- One of two half-rings that spread the field of two magnets across a gear's hollow hub, for an angle sensor
- Hub: resin, 6.7 mm inside and 11 mm outside radius; the yoke is moulded into it
- Magnets: wedges, 4.9 x 1.4 x 5 mm, opposite each other between the two yokes' ends, from about 7.7 mm radius outward; their end faces lean 25° from their centreline
- Fixed stator inside the hub: 5 mm radius, from 1 to 4 mm below the hub's outer face
- The mould locates each yoke by a fork 11° wide, at the yoke's middle
- Swings 88°; -30 to 120 °C
- 400,000 a year, two per unit

The yoke must carry all of a magnet's flux without saturating. Its section is 1.5 x 5 mm, as large as the magnet's end face, so the steel never sees more than the magnet's own flux density of about 1.1 T. Soft DC01 takes that easily.

It is 5 mm wide because the stator is 3 mm, and that leaves 1 mm over at each side to keep the field even. The inner radius is 7.7 mm, with 1 mm of resin between it and the hub's bore.

The arc spans 130° and ends in short straight legs, 1.6 mm long, whose square ends meet the wedges flat. A notch 1 mm deep in the middle of one edge fits the mould's fork, so the yoke can't creep round as the resin comes in.

A multi-slide blanks it from strip and forms it over a mandrel. Thin zinc protects it until it is moulded in.

The part in CadQuery (millimetres):

```python
"""Yoke."""

import math

import cadquery as cq

HUB_R = 11
HUB_BORE_R = 6.7
YOKE_R, YOKE_T, YOKE_W, YOKE_ARC, YOKE_LEG = 7.7, 1.5, 5, 130, 1.6
NEST_ARC = 11
YOKE_NOTCH = 1


def polar(r, angle):
    return r * math.cos(math.radians(angle)), r * math.sin(math.radians(angle))


def segment(r0, r1, start, end):
    """A piece of a ring, between two radii and two angles."""
    middle = (start + end) / 2
    return (
        cq.Workplane("XY")
        .moveTo(*polar(r0, start))
        .lineTo(*polar(r1, start))
        .threePointArc(polar(r1, middle), polar(r1, end))
        .lineTo(*polar(r0, end))
        .threePointArc(polar(r0, middle), polar(r0, start))
        .close()
    )


def nest():
    """A fork of the sector gear's mould, which stands astride a yoke or a magnet."""
    return segment(HUB_BORE_R - 0.5, HUB_R - 0.6, -NEST_ARC / 2, NEST_ARC / 2)


leg = (
    cq.Workplane("XY")
    .box(YOKE_T, YOKE_LEG, YOKE_W, centered=False)
    .translate((YOKE_R, 0, -YOKE_W))
    .rotate((0, 0, 0), (0, 0, 1), YOKE_ARC / 2)
)

yoke = (
    segment(YOKE_R, YOKE_R + YOKE_T, -YOKE_ARC / 2, YOKE_ARC / 2)
    .extrude(-YOKE_W)
    .union(leg)
    .union(leg.mirror("XZ"))
    .cut(nest().extrude(-YOKE_NOTCH))  # keys it to the mould
)

result = yoke
```
